This part carries 380 mm self-adhesive abrasive paper in a bench sander and turns it at 1,720 rpm with up to 10 N m. It sits on a 24 mm motor shaft that ends 30 mm from its shoulder, with an 8 mm wide key, 25 mm long with round ends, standing 3 mm above the shaft; the paper side must lie 32 mm ahead of the shoulder. Measured back from the paper side, a fixed plate begins at 31 mm with a 60 mm wide slot round the shaft, bolt ends beyond 110 mm radius come as near as 23 mm, a fixed rim surrounds everything at 195 mm radius, and a 4 mm hexagon key can reach in from the side at 23 mm; 1,500 are made a year.

The paper needs a flat face that runs true and keeps its speed when wood touches it. Grey iron suits that: it is cheap to sand cast, machines well, and gives about 9 kg of flywheel. Both sides and the rim are machined for balance.

The plate is 10 mm thick, with a collar of 160 mm diameter that makes it 15 mm thick round the hub. The 56 mm hub reaches 1 mm into the 60 mm slot and meets the shaft's shoulder at 32 mm. Fillets of 3 mm ease both steps.

The keyway is broached 3.3 mm deep, so the key has 0.3 mm above it. At 10 N m the key's side carries 830 N on 17 x 3 mm, or 16 MPa. Two M8 set screws lie 23 mm behind the face, where the hexagon key reaches: one bears on the key, and the other, 120 degrees round, locks into the shaft.

CAD program (OpenSCAD, mm):

```openscad
// Disc. Machined on both sides, so that it runs true and in balance.

$fn = 96;
DISC_FN = 360; // for the large radii

SHAFT_D = 24;
KEY_W = 8;
KEYWAY = 3.3;
DISC_D = 380;
DISC_T = 10;
HUB_D = 56;
HUB_L = 32;
HUB_FILLET = 3;
BORE_CHAMFER = 1;
COLLAR_D = 160; // stiffens the plate round the hub
COLLAR_L = 15;
SET_SCREW_D = 8;
SET_SCREW_Z = 23;
SET_SCREW_ANGLES = [0, 120];

eps = 0.01;

// The inner corner at the foot of a step, from the flat up to the wall.
function step_fillet(d, foot) = [
    for (a = [270:-7.5:180])
        [d / 2 + HUB_FILLET * (1 + cos(a)), foot + HUB_FILLET * (1 + sin(a))]
];

module blank() {
    rotate_extrude($fn = DISC_FN)
        polygon(concat(
            [[0, 0], [DISC_D / 2, 0], [DISC_D / 2, DISC_T]],
            step_fillet(COLLAR_D, DISC_T),
            [[COLLAR_D / 2, COLLAR_L]],
            step_fillet(HUB_D, COLLAR_L),
            [[HUB_D / 2, HUB_L], [0, HUB_L]]
        ));
}

module bore() {
    translate([0, 0, -eps])
        cylinder(d = SHAFT_D, h = HUB_L + 2 * eps);
    translate([0, 0, HUB_L - BORE_CHAMFER])
        cylinder(
            r1 = SHAFT_D / 2,
            r2 = SHAFT_D / 2 + BORE_CHAMFER + eps,
            h = BORE_CHAMFER + eps
        );
}

module keyway() {
    translate([0, -KEY_W / 2, -eps])
        cube([SHAFT_D / 2 + KEYWAY, KEY_W, HUB_L + 2 * eps]);
}

module set_screw() {
    translate([0, 0, SET_SCREW_Z])
        rotate([0, 90, 0])
            cylinder(d = SET_SCREW_D, h = HUB_D / 2 + 2);
}

module disc() {
    difference() {
        blank();
        bore();
        keyway();
        for (a = SET_SCREW_ANGLES)
            rotate([0, 0, a])
                set_screw();
    }
}

disc();
```
